Please design the ring that takes bias current into a revolving head: 5 A, -100 V with pulses to -500 V, in high vacuum at 10 rpm.

It hangs under an earthed table, concentric with it. Six insulating bushes hold it off, with 16 mm flanges that stand 4 mm below the table on a 152 mm circle, the first at 30 degrees from the x axis. An M6 screw comes up through each from below, with a 14 mm spring washer under its head, and these same screws carry the current on into the head. Two silver-graphite tips, 8 mm across, press up on the underside with 3.5 N each, at a radius of 89 mm.

Earthed metal surrounds it: a gear with a 200 mm bore outside and a 126 mm flange inside. Keep at least 4 mm to both. Two a year.

The track and the screws have to share one flat face. The washers reach out to a radius of 83 mm and the tips run from 85 to 93, so 2 mm parts them. An outside diameter of 190 mm gives the tips 1.5 mm to the chamfered edge and leaves 5 mm to the gear. A bore of 138 mm leaves 6 mm to the flange inside.

I make it of copper, silver plated. Current enters at the tips and leaves through the screws, so the joints matter as much as the track, and silver stays conductive at both.

Six millimetres of thickness keeps the ring flat between screws 76 mm apart, against only 3.5 N a tip. The six holes are 6.6 mm, plain clearance for M6. It is turned, so that the running face comes out flat in one cut, and the edges are chamfered 0.5 mm.

CAD program (CadQuery, mm):

```python
"""Slip ring. z = 0 is its running face, 10 mm below the table; the table is toward +Z."""

import cadquery as cq

BUSH_PCD = 152
SLIP_RING_D, SLIP_RING_BORE, SLIP_RING_T = 190, 138, 6
CLEAR = {2: 2.4, 3: 3.4, 4: 4.5, 5: 5.5, 6: 6.6, 8: 9, 12: 13}

ring = (
    cq.Workplane("XY")
    .circle(SLIP_RING_D / 2)
    .circle(SLIP_RING_BORE / 2)
    .extrude(SLIP_RING_T)
    .edges("%CIRCLE")
    .chamfer(0.5)
    .faces(">Z")
    .workplane(origin=(0, 0, SLIP_RING_T))
    .polarArray(BUSH_PCD / 2, 30, 360, 6)
    .hole(CLEAR[6])
)

result = ring
```
